The gearbox of a robot vacuum's left side brush is a walled room in the chassis, open on top, and this part closes it, carries the motor and steadies the upper ends of the shafts. From the brush's axis, with x rearward, y towards the robot's middle and z up from the wall's top, gear pins of 2 mm stand at (3.2, 18.3) and (13.3, 28.4) and end at z 1.6, the gears on these three axes end at z −0.6 and reach 15.4 mm from the brush's axis and 9.4 mm from the second pin there, the motor's axis is at (5.3, 38), and screw bosses for 2.2 mm screws are at (26.2, 11), (−19.5, 15) and (22, 45); the wall's inner edge has radii of 17.2, 11.1 and 12.1 mm about the brush, the second pin and the motor. The motor is 24.4 mm across, with a 6.4 mm collar and two M2 holes 8.5 mm from its axis, and the nylon output gear has a 5 mm journal up to z 2, turning at 150 rpm with up to 0.06 N m; 60,000 a year.

The output gear's journal can run directly in the cover if the cover is acetal: nylon on acetal at 150 rpm and a few newtons needs no bush. That settles the material, and the many holes in fixed places make it an injection moulding.

The plate is 2.2 mm thick and follows the gear train's outline, with three ears for the screws. A lip 1.2 mm deep fits inside the wall, so the cover centres itself before the screws go in.

The motor stands on top, with its collar in a 6.5 mm hole, which sets the first mesh's centre distance. Two 2.5 mm holes take its screws.

The journal's bore is 5.15 mm and closed above by a raised boss. The pin nearer the brush has a 1 mm cap as well. The other pin's bore goes through, because the edge of the motor's can lies over it and keeps the pin in.

CAD program (CadQuery, mm):

```python
"""Left brush gear cover, in the robot's coordinates: the brush's axis is at (-82.5, -91) and the top of the chassis's wall at z 27.6."""

import math
import cadquery as cq

FINE = 0.5
COARSE = 0.6
GEAR_PIN = 2
PINION = 14
SECOND = (36, 13)
THIRD = (44, 12)
BRUSH_TEETH = 50
PIN_ROOM = 14.6
CASE_T = 2.2
CAN_SCREW = 8.5
BRUSH = (-82.5, 91)
BRUSH_MESHES = [(PINION, SECOND[0], FINE), (SECOND[1], THIRD[0], FINE), (THIRD[1], BRUSH_TEETH, COARSE)]
BRUSH_BENDS = (-80, -45, -130)
BRUSH_COVER_Z = 27.6
BRUSH_PIN_Z = 15.2
BRUSH_SCREWS = [(-56.3, 80), (-102, 76), (-60.5, 46)]


def polar(r, angle, about=(0, 0)):
    return about[0] + r * math.cos(math.radians(angle)), about[1] + r * math.sin(math.radians(angle))


def belt(z, *circles):
    """The wire at z that a belt forms round circles (x, y, r), taken anticlockwise."""
    after = circles[1:] + circles[:1]
    normals = [math.degrees(math.atan2(b[1] - a[1], b[0] - a[0]) - math.acos((a[2] - b[2]) / math.dist(a[:2], b[:2]))) for a, b in zip(circles, after)]
    wire = cq.Workplane(origin=(0, 0, z)).moveTo(*polar(circles[0][2], normals[-1], circles[0]))
    for k, (a, b) in enumerate(zip(circles, after)):
        start, end = normals[k - 1], normals[k]
        middle = start + (end - start) % 360 / 2
        wire = wire.threePointArc(polar(a[2], middle, a), polar(a[2], end, a)).lineTo(*polar(b[2], end, b))
    return wire.close()


def peg(points, d, z0, z1):
    return cq.Workplane(origin=(0, 0, z0)).pushPoints(points).circle(d / 2).extrude(z1 - z0)


def bore(point, d, mouth, end, lead=0.3):
    """A hole from mouth to end with a lead-in chamfer."""
    return (
        cq.Workplane("XZ")
        .polyline([(0, mouth), (d / 2 + lead, mouth), (d / 2, mouth + math.copysign(lead, end - mouth)), (d / 2, end), (0, end)])
        .close()
        .revolve(360, (0, 0), (0, 1))
        .translate((*point, 0))
    )


def brush_shafts():
    """Motor, second gear, third gear and brush axis."""
    points = [BRUSH]
    for (a, b, m), bend in zip(BRUSH_MESHES[::-1], BRUSH_BENDS):
        points = [polar(m * (a + b) / 2, bend, points[0])] + points
    return points


def brush_case(z, inset=0):
    motor, second, _, brush = brush_shafts()
    return belt(z, (*motor, 13.6 - inset), (*second, 12.6 - inset), (*brush, 18.7 - inset))


def brush_motor_screws():
    motor = brush_shafts()[0]
    return [polar(CAN_SCREW, BRUSH_BENDS[2] + a, motor) for a in (90, -90)]


def make_right_brush_cover():
    z, top, (motor, second, third, brush) = BRUSH_COVER_Z, BRUSH_COVER_Z + CASE_T, brush_shafts()
    cover = brush_case(z).extrude(CASE_T)
    for (x, y), (dx, dy) in zip(BRUSH_SCREWS, ((-7, -1), (7, 1), (-6, 4))):
        cover = cover.union(belt(z, (x, y, 3), (x + dx, y + dy, 3)).extrude(CASE_T))

    # lip into the chassis
    lip = brush_case(z, 1.65).extrude(-1.2).cut(brush_case(z, 2.7).extrude(-1.2))
    cover = cover.union(lip)

    # a cap keeps this pin in, and the motor's can the other
    cover = cover.union(peg([third], 4.4, top, top + 1))
    cover = cover.union(peg([second, third], 4.4, z, z - 0.4))
    for pin in (second, third):
        cover = cover.cut(bore(pin, GEAR_PIN + 0.06, z - 0.4, BRUSH_PIN_Z + PIN_ROOM, 0.2))

    cover = cover.union(peg([brush], 8.4, top, top + 1.6))
    cover = cover.union(peg([brush], 7.2, z, z - 0.4))
    cover = cover.cut(bore(brush, 5.15, z - 0.4, top + 0.2))

    cover = cover.cut(bore(motor, 6.5, top, z))
    return cover.cut(peg(brush_motor_screws() + BRUSH_SCREWS, 2.5, z, top))


result = make_right_brush_cover().mirror("XZ")
```
